- Job: the shell of a robot's shoulder joint. It joins a reducer to the next link at a right angle.
- Datum: the reducer's seat, z 0, and the joint's axis.
- Reducer, from below: body 160 mm across; flange 195 with 18 M6 screws on 180. Behind it a motor cup, 158 across, reaches z 105.5.
- Next link: a 160 mm spigot, 20 long, in a mouth 130 mm from the axis, centred at z 91. It has 12 radial M6 threads at half depth and a notch on top for a 6 mm dowel.
- Cover: on a plane through z 169, rising 9° toward the link. Its outline is 100 mm in radius behind and reaches 108 in front. Four M4 screws at ±50° (radius 95) and ±130° (93).
- Cables pass from above the cup down to the link.
- Load: 1100 N m in any direction.
- 400 a year, with no money for a metal die.

A hollow elbow shape with three open ends suits sand casting in A356. One core forms the whole inside and is held at all three mouths. Milling it from solid would turn most of a large block into chips, and a die isn't affordable.

The body's wall is 6 mm. Load doesn't set it: in the 174 mm neck, 1100 N m of bending makes about 7.5 MPa before the screw holes.

Metal is added where threads and seats need it. Round the reducer stands a ring 20 thick and 26 high, with M6 threads 15 deep. The cover's rim is 14 wide for its M4 threads. The neck is cast 10 thick and bored out to 7 at the socket, enough to sink the M6 heads. Both seats have 3 mm of stock and are bored to H7.

The body begins round at the reducer and grows oval toward the cover. The extra 8 mm in front gives the cables their way past the motor cup and into the neck.

The model, in FreeCAD:

```python
"""Large joint housing."""

import math

import FreeCAD as App
import Part
from FreeCAD import Vector

SLANT = 9  # of the seam between a housing and its cover

# z runs from the reducer's seat toward the cover, the neck points along x.
d, wall, nose = 200, 6, 108
neck_z, neck_end, blend = 91, 130, 6
seam, top, band, rim = 169, 205, 26, 14
cover_m, cover_angles = 4, (50, 130, 230, 310)

# a neck's bore, the countersunk screws round it, and the dowel that clocks what it takes
neck_d, neck_outside, neck_depth = 160, 174, 20
neck_screws, neck_m, neck_clear, neck_pin = 12, 6, 6.6, 6

gear_pcd, gear_screws, gear_m, gear_pitch, gear_body = 180, 18, 6, 1, 160

X = Vector(1, 0, 0)
Z = Vector(0, 0, 1)
SUNK = 0.3  # a countersunk head on a round face lies so far under its crown
POINT = math.tan(math.radians(20))  # of a 140 degree drill

# The oval of a cover: round at the back, drawn out toward the neck, where the cables pass.
# Radii of its nose and flanks, and where the nose's centre lies.
nose_r = 0.35 * d
centre = nose - nose_r
flank_r = (centre**2 + (d / 2)**2 - nose_r**2) / (2 * (d / 2 - nose_r))


def polar(r, angle, z=0):
    return Vector(r * math.cos(math.radians(angle)), r * math.sin(math.radians(angle)), z)


def turned(profile, at=Vector(0, 0, 0), axis=Z):
    """A piece turned from its half section (radius, z), with its z along the axis."""
    points = [Vector(r, 0, z) for r, z in profile]
    piece = Part.Face(Part.makePolygon(points + points[:1])).revolve(Vector(0, 0, 0), Z, 360)
    piece.Placement = App.Placement(at, App.Rotation(Z, axis))
    return piece


def egg(z, inset=0):
    r = d / 2
    to_meet = Vector(centre, flank_r - r, 0).normalize()
    meet = Vector(centre, 0, 0) + to_meet * (nose_r - inset)
    flank = Vector(0, r - flank_r, 0) + (to_meet + Vector(0, 1, 0)).normalize() * (flank_r - inset)
    back, front = Vector(0, r - inset, 0), Vector(0, inset - r, 0)
    low_meet = Vector(meet.x, -meet.y, 0)
    arcs = [
        Part.Arc(back, Vector(inset - r, 0, 0), front),
        Part.Arc(front, Vector(flank.x, -flank.y, 0), low_meet),
        Part.Arc(low_meet, Vector(nose - inset, 0, 0), meet),
        Part.Arc(meet, flank, back),
    ]
    face = Part.Face(Part.Wire([arc.toShape() for arc in arcs]))
    return face.translated(Vector(0, 0, z))


def girth(angle, swell=1):
    """Radius of the oval at an angle from the neck; swell = 0 gives the circle."""
    ray, r = polar(1, angle), d / 2
    if ray.x <= 0:
        return r

    def reach(along, offset, radius):
        return along + math.sqrt(max(along**2 - offset**2 + radius**2, 0))

    # the distance of each arc's centre from the origin is its offset
    on_flank = reach(abs(ray.y) * (r - flank_r), flank_r - r, flank_r)
    on_nose = on_flank * ray.x > centre * flank_r / (flank_r - nose_r)
    return r + swell * ((reach(ray.x * centre, centre, nose_r) if on_nose else on_flank) - r)


def oval(z, inset=0, swell=1):
    curve = Part.BSplineCurve()
    curve.interpolate(
        Points=[polar(girth(a, swell) - inset, a, z) for a in range(180, 540, 15)],
        PeriodicFlag=True,
        Parameters=[float(k) for k in range(25)],
    )
    return Part.Wire([curve.toShape()])


def barrel(inset=0):
    """Round at the output, oval at the cover."""
    levels = [-12 + (top + 24) * k / 10 for k in range(11)]
    share = [min(max((z - 8) / (seam - 35), 0), 1) for z in levels]
    wires = [oval(z, inset, f * f * (3 - 2 * f)) for z, f in zip(levels, share)]
    return Part.makeLoft(wires, True, False, False, 8)


def seam_z(x):
    return seam + x * math.tan(math.radians(SLANT))


def below_seam(z, end, lift=0):
    """The space from z up to the seam, and along x as far as end."""
    points = [
        Vector(-150, -150, z),
        Vector(end, -150, z),
        Vector(end, -150, seam_z(end) + lift),
        Vector(-150, -150, seam_z(-150) + lift),
    ]
    return Part.Face(Part.makePolygon(points + points[:1])).extrude(Vector(0, 300, 0))


def housing_outside():
    """Longer at all three ends than the finished housing."""
    neck = Part.makeCylinder(neck_outside / 2, neck_end + 8, Vector(0, 0, neck_z), X)
    body = barrel().fuse(neck)
    # where the neck meets the barrel
    joint = [e for e in body.Edges if e.BoundBox.XMin > 1 and e.BoundBox.XMax < neck_end]
    return body.makeFillet(blend, joint)


def housing_room():
    """What the sand core leaves free, with 3 mm of stock in both seats; it runs on past the three ends."""
    duct = Part.makeCylinder(neck_d / 2 - 3, neck_end + 45, Vector(0, 0, neck_z), X)
    duct = duct.cut(Part.makeCylinder(d / 2, band))
    room = barrel(wall).common(below_seam(band, 150, -rim))
    opening = egg(seam - rim - 22, rim).extrude(Vector(0, 0, 110))
    seat = Part.makeCylinder(gear_body / 2 - 3, 46 + band, Vector(0, 0, -45))
    return room.multiFuse([duct, opening, seat]).removeSplitter()


def socket_holes():
    """The countersunk screws, and at the top the dowel, which is pressed into this wall."""
    thick = (neck_outside - neck_d) / 2
    x, r = neck_end - neck_depth / 2, neck_clear / 2
    cone = round(2.24 * neck_m + 2 * SUNK, 2) / 2
    profile = [(0, 1), (cone + 1, 1), (r, r - cone), (r, -thick - 0.5), (0, -thick - 0.5)]
    holes = []
    for k in range(neck_screws):
        a = math.radians((k + 0.5) * 360 / neck_screws)
        out = Vector(0, math.sin(a), math.cos(a))
        holes.append(turned(profile, Vector(x, 0, neck_z) + out * (neck_outside / 2), out))
    crown = Vector(x, 0, neck_z + neck_outside / 2 + 1)
    holes.append(Part.makeCylinder((neck_pin - 0.02) / 2, thick + 1.5, crown, -Z))
    return holes


def reducer_holes():
    """Threads are plain, at their major diameter."""
    r, thread = (gear_m - gear_pitch) / 2, 2 * gear_m + 3
    depth = thread + 3 * gear_pitch
    profile = [(0, 1), (gear_m / 2, 1), (gear_m / 2, -thread), (r, -thread), (r, -depth), (0, -depth - POINT * r)]
    return [turned(profile, polar(gear_pcd / 2, (k + 0.5) * 360 / gear_screws), -Z) for k in range(gear_screws)]


def cover_holes():
    holes = []
    for a in cover_angles:
        p = polar(girth(a) - rim / 2, a)
        p.z = seam_z(p.x) + 1
        holes.append(Part.makeCylinder(cover_m / 2, rim + 3, p, -Z))
    return holes


housing = housing_outside().common(below_seam(0, neck_end))
housing = housing.cut(housing_room())

r = gear_body / 2
housing = housing.cut(turned([(0, -1), (r + 1.8, -1), (r, 0.8), (r, band + 1), (0, band + 1)]))
r = neck_d / 2
socket_room = [(0, 1), (r + 1.8, 1), (r, -0.8), (r, -neck_depth), (0, -neck_depth)]
housing = housing.cut(turned(socket_room, Vector(neck_end, 0, neck_z), X))

housing = housing.cut(reducer_holes() + cover_holes() + socket_holes())

result = housing
Part.show(result)
```
